- Two steering gearmotors hang side by side in a mower's front axle. This part holds both of them in mesh with their gears.
- Datum: middle of the axle, x to the left, y rearward. The motors' faces lie at z = 175 above the ground.
- Motor shafts at (74.3, 17) and (−74.3, −17), the second motor turned half round. Each face has a 13 mm boss, 1 mm high.
- Each motor has M4 holes at 13 and −35 mm along x from its shaft, and ±15 mm along y.
- Four M4 posts end at z = 175: (46, −14), (78, −22) and the same turned half round.
- Room: x ±96, y ±39, less two 9 mm bosses at (0, ±38). Gears turn from z = 180 up.
- Gears: module 1.5, 39 teeth, on axes at (±120, 0). Each motor's pinion has 26 teeth, and the backlash is 0.25 mm.
- Load: 1.8 N m from each motor, both ways, and 0.4 kg of motor each.
- Closed, dry housing. 20,000 a year.

Everything to be joined lies in one plane, so a flat plate is enough. One blank for both motors needs a single compound die and a single fixing. Galvanised strip needs no coating afterwards, which suits a closed housing.

- It is 2 mm thick, so its top is at z = 177, 3 mm below the gears.
- Two 13.1 mm holes centre the motors by their 13 mm bosses (see below).
- Twelve 4.5 mm holes take the screws and standoffs: four for each motor and four for the posts.
- The outline is the same when turned half round, as the motors are. It can't be fitted the wrong way about.
- The middle narrows to 20 mm, well clear of the two bosses at y = ±38.

A motor's 1.8 N m makes 92 N at its pinion's pitch radius of 19.5 mm. With both motors at work, that asks at most some 85 N of each post's screw, which is little for an M4.

The screws alone wouldn't place the motors well enough for their gears. They have 0.25 mm of play to each side at the posts and as much again at the motors, so a pinion could sit 0.5 mm too near its gear, and the backlash is used up at 0.25 / (2 × tan 20°) = 0.34 mm. The two 13.1 mm holes therefore centre the motors by their bosses, which leaves 0.05 mm there. With the play at the posts, that could still bring a pinion some 0.3 mm too near, and take nearly all the backlash. So the posts' screws go in loose and are tightened last, with both gears in mesh and each still free to rock a little against its pinion.

CAD program (build123d, mm):

```python
"""Motor plate. Its underside is at z = 0 here, and at z = 175 in the mower."""

import math
from build123d import *

SIDES = (1, -1)  # left, right
M4_CLEAR = 4.5


def shifted(origin, spots):
    return [(origin[0] + x, origin[1] + y) for x, y in spots]


KINGPIN = 120
MODULE = 1.5
GEAR_TEETH = 39
PINION_TEETH = 26
STEER_MOTOR_Y = 17
PLATE_T = 2
STEER_MOTOR_X = KINGPIN - math.sqrt((MODULE * (GEAR_TEETH + PINION_TEETH) / 2) ** 2 - STEER_MOTOR_Y ** 2)
GEARBOX_HOLES = [(x, y) for x in (13, -35) for y in (-15, 15)]
PLATE_SCREWS = [(46, -14), (78, -22)]


def outline(points):
    """A face from corners (u, v) or (u, v, radius)."""
    with BuildSketch(mode=Mode.PRIVATE) as sketch:
        with BuildLine():
            Polyline(*[p[:2] for p in points], close=True)
        make_face()
        for u, v, radius in (p for p in points if len(p) > 2):
            fillet(sketch.vertices().sort_by_distance((u, v, 0))[0], radius)
    return upright(sketch.sketch.face())


def upright(face):
    return face if face.normal_at().Z > 0 else -face


def opposite(spots):
    """The spots, and the same turned half round."""
    return [(side * x, side * y) for side in SIDES for x, y in spots]


shaft = (STEER_MOTOR_X, STEER_MOTOR_Y)
edge = [(STEER_MOTOR_X + 18.5, 37.5, 3), (STEER_MOTOR_X - 42, 37.5, 3), (STEER_MOTOR_X - 42, 10, 5)]
end = [(-36, 22, 3), (-72, 30, 3), (-STEER_MOTOR_X - 18.5, 30, 3)]
with BuildPart() as plate:
    with BuildSketch():
        add(outline([(side * x, side * y, r) for side in SIDES for x, y, r in [*edge, (-36, 10, 5), *end]]))
        with Locations(*opposite([shaft])):
            Circle(13.1 / 2, mode=Mode.SUBTRACT)  # centres the motor by its boss of 13
        with Locations(*opposite(PLATE_SCREWS + shifted(shaft, GEARBOX_HOLES))):
            Circle(M4_CLEAR / 2, mode=Mode.SUBTRACT)
    extrude(amount=PLATE_T)

result = plate.part
```
